The head of a model capstan is a pair of wooden discs with 16 sockets for push bars round the rim. This steel part surrounds the discs, guards the socket mouths and carries a separate steel hoop above them.

Heights are from the barrel's top face, on the capstan's axis:
- The barrel's top has 49.5 mm radius.
- The discs have 58.8 mm radius, start at height 0 and may swell by 0.63 mm on the radius.
- The 16 bars are 9.7 mm wide and 10.7 mm high, equally spaced, centred at 12 mm. They must bear on the wood first, in tapered sockets up to 9.5 mm wide.
- The hoop spans 59.5 to 62.5 mm radius, with its underside at 19 mm.
- Sixteen M2 bolts at 53 mm radius, midway between bars, clamp the discs down on to this part.
- Nothing may hang more than 5 mm below the barrel's top. 25 a year.

With the hoop separate, the bar openings can stay open at the top, and an end mill cuts them straight down. I turn the crown from mild steel and then mill it; a casting pattern is not worth having for 25.

A 2 mm flange lies under the discs, from 50 mm radius, which clears the barrel by 0.5 mm. It has 2.2 mm holes for the bolts. At its edge stands a 7 mm high ring of 62.5 mm outer radius, and on that sixteen posts rise to meet the hoop.

The inside is 59.5 mm in radius, 0.7 mm off the wood, so a damp disc does not press on the steel. The discs swell across the grain and hardly along it, so a swell of 0.63 mm carries a bar at 45° to the grain 0.33 mm sideways at the posts. In openings 10.2 mm wide, with 0.25 mm on each side, it would press on the steel by 0.08 mm. The openings are therefore 10.8 mm wide, which leaves 0.55 mm on each side and keeps the bar on the wood. They are 14 mm high, which leaves 1.65 mm above and below the bar. The posts are 2.3 mm thick, each with a shallow flute whose 2 mm corners suit the cutter.

The part in FreeCAD (millimetres):

```python
"""Upper crown. Its flange's underside is on z = 0, which is 2 mm below the barrel's top."""

from math import radians
import FreeCAD as App
import Part
from FreeCAD import Vector

PLAY = 0.4  # added to the bar openings on each side, because damp discs carry the bars sideways
CORNER = 2  # radius of the inside corners left by the end mill
CLEAR = {1.2: 1.4, 2: 2.2, 2.5: 2.7, 3: 3.2}  # clearance drills
CHOCK_R = 49.5
HEAD_R, DISC_R, POST_R, FLUTE_R, POST_EDGE = 62.5, 59.5, 61.8, 61.1, 2.5
HOOP_H = 7
WINDOW_H = 14
FLANGE_T = 2
BOLT_R = 53
SOCKET_W = 10
CROWN_H, CROWN_BORE_R = HOOP_H + WINDOW_H, CHOCK_R + 0.5

count = 16
flute_w = radians(360 / count) * POST_R - SOCKET_W - 2 * POST_EDGE


def polar_array(shape, start):
    return [shape.rotated(Vector(0, 0, 0), Vector(0, 0, 1), start + i * 360 / count) for i in range(count)]


profile = [
    (CROWN_BORE_R, 0), (HEAD_R, 0), (HEAD_R, HOOP_H), (POST_R, HOOP_H), (POST_R, CROWN_H), (DISC_R, CROWN_H),
    (DISC_R, FLANGE_T), (CROWN_BORE_R, FLANGE_T),
]
wire = Part.makePolygon([Vector(r, 0, z) for r, z in profile + profile[:1]])
ring = Part.Face(wire).revolve(Vector(0, 0, 0), Vector(0, 0, 1), 360)

socket_w = SOCKET_W + 2 * PLAY
socket = Part.makeBox(8, socket_w, WINDOW_H, Vector(DISC_R - 4, -socket_w / 2, HOOP_H))
sockets = polar_array(socket, 0)

flute = Part.makeBox(6, flute_w, WINDOW_H, Vector(FLUTE_R, -flute_w / 2, HOOP_H))
upright = [e for e in flute.Edges if abs(e.tangentAt(e.FirstParameter).z) > 0.9]
flute = flute.makeFillet(CORNER, upright)  # round corners in the flutes
flutes = polar_array(flute, 180 / count)

bolt = Part.makeCylinder(CLEAR[2] / 2, FLANGE_T, Vector(BOLT_R, 0, 0))
bolts = polar_array(bolt, 180 / count)

result = ring.cut(sockets).cut(flutes).cut(bolts).removeSplitter()
Part.show(result)
```
